Two upright parts, 400 a year, link the fork carriage of a 2000 kg stacker to the rollers that run in its mast. From the lower roller's centre, with forward meaning toward the forks, the second roller is 380 above, the carriage's front plate stands 98 forward, a cross bar's underside lies 475 up from 73 to 98 forward, and a beam that lifts with 10.7 kN at each end butts on the inner face from 75 to 105 up. Each roller's hub has a 24.8 spigot and presses with 21 kN, one forward and one back, 17 outboard of this part; the mast's flanges leave 18 outside the beam's end, its foot is 80 below, with a bolt head that stands 13 above it right under this part, and a cable hanging 58 behind the rollers, 145 up, is held by an M6 clamp that reaches 20.

The rollers push in the part's own plane, so a flat plate suits: S355, plasma-cut, welded to front plate, bar and beam.

In its plane it is hardly loaded. The rollers' couple, 21 kN x 380 = 8 kN m, spreads over 530 of weld to the front plate. The thickness comes from the rollers standing 17 outboard, 24.5 from the plate's middle, which bends the plate sideways by 0.51 kN m. At 15 thick, with 150 of height helping, that is 514,500 / 5625 = 91 MPa. 15 also leaves 3 to the mast's flanges.

Both 25 mm holes are made in one jig, since they set the carriage upright. The rear edge stands 38 behind the rollers, so the clamp's 20 reach meets the cable; its M6 thread goes into that edge. Above the upper roller the plate slopes forward to the cross bar. Below the lower one it ends at 55, 25 clear of the foot and 12 clear of the bolt head.

CAD program (build123d, mm):

```python
"""Carriage side, drawn lying flat: x is forward, y is up, z runs through the thickness. The lower roller's centre is at x 560, y 185."""

import math
from functools import cache
from build123d import *

MAST_Y = 560
CARRIAGE_ROLLERS_Z = (185, 565)
STUB_SPIGOT = 25
GLAND_THREAD = 52
G38 = 16.66
G38_PITCH = 1.337
ORFS = 17.46
ORFS_PITCH = 1.588
FORK_FACE = 700
FORK_HEEL = 633
APRON_T = 20
SHANK_TOP = 660
APRON_SETBACK = 22
APRON_FRONT = FORK_FACE - APRON_SETBACK
APRON_REAR = APRON_FRONT - APRON_T
SIDE_PLATE_T = 15
SIDE_PLATE_REAR = 522
SIDE_PLATE_Z = 130
CLAMP_Z = 330
CONDUIT_THREAD = 40
PITCH = {3: 0.5, 4: 0.7, 5: 0.8, 6: 1, 8: 1.25, 10: 1.5, 12: 1.75, 16: 2, 20: 2.5, 22: 1, CONDUIT_THREAD: 1.5, GLAND_THREAD: 2, G38: G38_PITCH, ORFS: ORFS_PITCH}
UP = (0, 0, 1)
RIGHT = (1, 0, 0)
LEFT = (-1, 0, 0)
CUT = Mode.SUBTRACT


def tan(angle):
    return math.tan(math.radians(angle))


def at(x=0, y=0, z=0, way=UP):
    """A place whose own z points that way; where it lies level, its own y points up."""
    return Plane((x, y, z), x_dir=Vector(UP).cross(Vector(way)) if abs(way[2]) < 1 else RIGHT, z_dir=way).location


def outline(*corners):
    """A polygon; a third number rounds that corner, or chamfers it if negative."""
    with BuildSketch() as shape:
        Polygon(*[c[:2] for c in corners], align=None)
        for x, y, size in (c for c in corners if len(c) > 2 and c[2]):
            corner = shape.vertices().sort_by_distance((x, y, 0))[0]
            fillet(corner, size) if size > 0 else chamfer(corner, -size)
    return shape.sketch


def section(*corners):
    """Half the section of a round piece, from diameters and heights."""
    return Plane.XZ * outline(*[(d / 2, *rest) for d, *rest in corners])


def holes(d, *spots):
    with Locations(*spots):
        Circle(d / 2, mode=CUT)


def boss(d, z0, z1, *places, mode=Mode.ADD):
    with Locations(*(places or [at()])), Locations((0, 0, (z0 + z1) / 2)):
        Cylinder(d / 2, abs(z1 - z0), mode=mode)


def drilled(d, depth, *places):
    """Blind holes that end in the drill's point."""
    with Locations(*places):
        add(Solid.revolve(section((0, 0), (d, 0), (d, -depth), (0, -depth - d / 2 * tan(31))).face(), 360, Axis.Z), mode=CUT)


def tapped(d, depth, *places):
    """Blind threads, drilled three pitches deeper."""
    boss(d, -depth, 0, *places, mode=CUT)
    drilled(core(d), depth + 3 * PITCH[d], *places)


def core(d):
    return round(d - PITCH[d], 1) if d < 15 else round(2 * (d - PITCH[d]) + 0.1) / 2


@cache
def make_carriage_side():
    with BuildPart() as side:
        with BuildSketch():
            add(outline((SIDE_PLATE_REAR, SIDE_PLATE_Z, 20), (APRON_REAR, SIDE_PLATE_Z), (APRON_REAR, SHANK_TOP), (FORK_HEEL - 10, SHANK_TOP), (SIDE_PLATE_REAR, CARRIAGE_ROLLERS_Z[1] + 40, 20)))
            holes(STUB_SPIGOT, *[(MAST_Y, z) for z in CARRIAGE_ROLLERS_Z])
        extrude(amount=SIDE_PLATE_T)
        tapped(6, 12, at(SIDE_PLATE_REAR, CLAMP_Z, SIDE_PLATE_T / 2, LEFT))
    return side.part


result = make_carriage_side()
```
